The vertical axis of a dispensing robot runs in an open-fronted housing, and both of its ends must be closed and must hold the front cover, which can't be fixed anywhere between. The housing is 100 mm wide and 46 mm deep, with a back wall 8 mm thick and side walls 5 mm thick. The cover lies across the front plane, with its M4 holes 17 mm either side of the middle and 5 mm beyond the housing's end. A hand may pull the cover's end away along the axis with 20 N. At two a machine, 800 are made a year.

One plate does both jobs: it closes the end, and its front edge takes the cover's screws. The same piece fits top and bottom. It is milled from 6061 to the housing's 100 x 46 mm outline and anodised.

The cover's M4 threads go into the edge, 8 mm deep, and set the thickness. At 10 mm there are 3 mm of metal on each side of the thread, and its centre falls 5 mm beyond the housing as asked; a 6 mm plate would leave 1 mm.

Three M4 screws, 31 mm apart, fix it to the back wall. The side walls can't take them, since an M4 thread in 5 mm leaves 0.5 mm on each side. The screws are therefore far from the cover. A 20 N pull at the front edge pries about the rear edge with 20 x 46 / 4 = 230 N, or 77 N a screw, which M4 bears easily.

CAD program (FreeCAD, mm):

```python
"""Z cap. x across, y from the back of the housing, z from the middle of the plate, 5 mm beyond the housing's end.
The constant FRONT (-y) points to the housing's back."""

import FreeCAD as App
import Part
from FreeCAD import Vector

DOWN = Vector(0, 0, -1)
FRONT = Vector(0, -1, 0)
BOTH = (-1, 1)
PITCH = {3: 0.5, 4: 0.7, 5: 0.8, 6: 1, 8: 1.25, 12: 1}  # 12 is the fine thread M12 x 1
CORE = {3: 2.5, 4: 3.3, 5: 4.2, 6: 5, 8: 6.8, 12: 11}
CLEAR = {3: 3.4, 4: 4.5, 5: 5.5, 6: 6.6, 8: 9}
WALL = 8
DEPTH = 46
Z_W = 100
Z_CAP_T = 10
Z_COVER_SCREWS = 34
Z_CAP_SCREWS = (-31, 0, 31)


def drill(shape, points, way, d, depth):
    return shape.cut([Part.makeCylinder(d / 2, depth, Vector(*p), way) for p in points])


def tap(shape, points, way, m, depth, through=False):
    """Tapped holes; a blind one is drilled three pitches deeper."""
    shape = drill(shape, points, way, m, depth)
    if not through:
        shape = drill(shape, points, way, CORE[m], depth + 3 * PITCH[m])
    return shape


cap = Part.makeBox(Z_W, DEPTH, Z_CAP_T, Vector(-Z_W / 2, 0, -Z_CAP_T / 2))
cap = cap.makeFillet(1, [e for e in cap.Edges if abs(e.CenterOfMass.z) < 1e-6])  # the four upright edges
cap = drill(cap, [(u, WALL / 2, Z_CAP_T / 2) for u in Z_CAP_SCREWS], DOWN, CLEAR[4], Z_CAP_T)
cap = tap(cap, [(s * Z_COVER_SCREWS / 2, DEPTH, 0) for s in BOTH], FRONT, 4, 8)

result = cap
Part.show(result)
```
